- Upright that carries a 2.4 GHz antenna with vertical rods above a multirotor. 10 a year.
- Datum: lower end, z = 0, mm.
- It slips over a plastic spigot, 26.4 in diameter and 45 tall, and is held by two 2.9 mm screws along x at z = 22.
- Antenna boom axis at z = 189.9, running along x beside the mast.
- The boom's clamp has two V-bolts for a 30 mm round, at z = 161.9 and 217.9, and two 3.9 mm tapping screws on the +y side at z = 172.9 and 206.9. A bonded plug inside backs the wall there and takes the screws; its lid rests on the top end.
- Top end at z = 246.7.
- The antenna's 0.17 kg acts 255 from the mast's axis. Hard landing: about 5 N m (estimate).
- Its aim should not sag by more than half a degree.

A metal tube here would be another vertical conductor beside vertical antenna rods. PVC tube avoids that, costs little and only needs sawing and drilling. The clamp and spigot call for about 30 mm outside and 27 inside, which is a 1.5 mm wall.

Is plastic stiff enough? The antenna's weight gives 0.17 x 9.81 x 255 = 425 N mm. Over some 170 mm of tube above the lower screws, with 13,700 mm⁴ and 3 GPa, bending tips the head by about 0.1 degree. Play at the spigot comes on top, and it is the larger part: 27 on 26.4 leaves 0.6 mm, which over 45 mm allows a lean of 0.8 degree, more than the half degree allowed. The two screws, in clearance holes at one height, are no sure stop to that. So before the tube goes on, the spigot is built up to 27 mm with a 10 mm band of polyester tape at its foot and another at its top, clear of the screws. Five turns of 0.06 mm tape add the 0.3 mm a side; a turn more or less suits the tube's true bore, so that it just slides on. With 0.1 mm of play left over some 40 mm, the lean is below 0.2 degree, and below 0.3 with the bending. In a hard landing 5 N m on the 780 mm³ left at the lower screw holes is about 6 MPa, against roughly 45 for PVC.

The lower screws pass 3.2 mm clearance holes in both walls. On the clamp side two more 3.2 mm holes are pilots, which the tapping screws cut into. They fix height and heading, so the V-bolts need not squeeze the tube hard. All holes are drilled in one jig, since they set the antenna's aim.

CAD program (build123d, mm):

```python
"""Mast."""

from build123d import *

PILOT_39 = 3.2
ARM_Z = 160
ARM = 19
PLATE = 1.6
M3_HOLE = 3.2
ROOF_Z = ARM_Z + ARM / 2 + PLATE
MAST_D = 30
MAST_WALL = 1.5
MAST_TOP = 427
PLUG_LID = 1.2
MAST_FOOT = (52, 88, 8)
MAST_SCREW_Z = 22
MAST_Z = ROOF_Z + MAST_FOOT[2]
BOOM_Z = 369
KEY_SCREW_PITCH = 34
V_PITCH = 56
BASE = (Align.CENTER, Align.CENTER, Align.MIN)
V_ZS, KEY_SCREW_ZS = [(BOOM_Z - pitch / 2, BOOM_Z + pitch / 2) for pitch in (V_PITCH, KEY_SCREW_PITCH)]

with BuildPart() as mast:
    Cylinder(MAST_D / 2, MAST_TOP - PLUG_LID - MAST_Z, align=BASE)
    Hole(MAST_D / 2 - MAST_WALL)  # two bands of tape on the spigot fill this bore
    with Locations(Plane.YZ * Pos(0, MAST_SCREW_Z)):
        Hole(M3_HOLE / 2)
    with Locations(*[Plane.ZX * Pos(z - MAST_Z, 0) for z in KEY_SCREW_ZS]):
        Cylinder(PILOT_39 / 2, MAST_D, align=BASE, mode=Mode.SUBTRACT)

result = mast.part
```
